Two legs of a gantry's side frame lean toward each other at 32 degrees from upright, and this crossbar is welded between them to stop them spreading, with a force of up to 2.5 kN. The legs are box tube, 100 mm wide across the frame, with corners rounded at 12 mm, and their facing sides are 697 mm apart at the bar's mid-height. On one of the machine's two frames, a valve cabinet of about 6 kg hangs flat against the outer face on two M5 screws, at the bar's mid-height, 100 and 260 mm to one side of its middle. The cabinet's top is level with the bar's, and there its corner reaches 13 mm past the bar's end, over the leg. Twelve bars go out each year.

The bar should be flush with the legs, so that the valve cabinet lies flat. That fixes its width at 100 mm. Its side walls then end over the legs' rounded corners, with a gap that opens from 2 mm at the wall's inside to 12 mm at its outside. This groove is filled with weld, and ground flush on the outer face where the cabinet's corner covers it; a raised bead there would hold the cabinet off the bar. I use 100 × 60 × 5 box tube in S235, with the 60 mm side upright. Its section is about 1,440 mm², so 2.5 kN gives less than 2 MPa; stiffness in the frame comes along with it.

Both ends are sawn at 32 degrees in opposite directions, which leaves the lower side longer. The length is 697 mm on the axis.

The cabinet's two M5 threads are tapped straight into the outer wall. At 5 mm it gives six turns of thread, enough for a 6 kg box and without nuts inside a closed tube. Drilled before welding, the same holes let the air out while the ends are closed.

The part in FreeCAD (millimetres):

```python
"""Leg tie."""

import math

import FreeCAD as App
import Part
from FreeCAD import Vector

TRUCK_TOP = 310
FLANGE = (330, 140, 12)
STUB_LENGTH = 178
LEG = (100, 150, 6)
LEAN = 32
LEG_FOOT_X = 708
LEG_FOOT = TRUCK_TOP + STUB_LENGTH + 3 * FLANGE[2]
LEG_HALF = LEG[1] / 2 / math.cos(math.radians(LEAN))
TIE, TIE_Z = (100, 60, 5), 958
TIE_LENGTH = 2 * (LEG_FOOT_X - (TIE_Z - LEG_FOOT) * math.tan(math.radians(LEAN)) - LEG_HALF)
VALVE_SCREWS_X = (100, 260)
FRONT = Vector(0, -1, 0)


def rounded_bar(length, width, height, radius):
    """A bar centred on the origin, with its edges along x rounded."""
    bar = Part.makeBox(length, width, height, Vector(-length / 2, -width / 2, -height / 2))
    long_edges = [e for e in bar.Edges if e.BoundBox.XLength > length / 2]
    # the four edges across the ends' corners run the whole length
    long_edges = [e for e in long_edges if abs(e.Length - length) < 1e-6]
    return bar.makeFillet(radius, long_edges)


def hollow_section(section, length):
    """EN 10219 box tube with corners of two walls."""
    width, height, wall = section
    outside = rounded_bar(length, width, height, 2 * wall)
    inside = rounded_bar(length, width - 2 * wall, height - 2 * wall, wall)
    return outside.cut(inside)


def sawn_tube(section, length, cuts):
    """A tube centred on x, with its ends leaning by cuts."""
    width, height, wall = section
    tube = hollow_section(section, length + 2 * max(section))
    left, right = [height * math.tan(math.radians(angle)) for angle in cuts]
    outline = Part.makePolygon([
        Vector(-length / 2 - left, -width, -height),
        Vector(length / 2 - right, -width, -height),
        Vector(length / 2 + right, -width, height),
        Vector(-length / 2 + left, -width, height),
        Vector(-length / 2 - left, -width, -height),
    ])
    return tube.common(Part.Face(outline).extrude(Vector(0, 2 * width, 0)))


tie = sawn_tube(TIE, TIE_LENGTH, (LEAN, -LEAN))
for x in VALVE_SCREWS_X:
    tie = tie.cut(Part.makeCylinder(5 / 2, TIE[0], Vector(x, 0, 0), FRONT))

result = tie
Part.show(result)
```
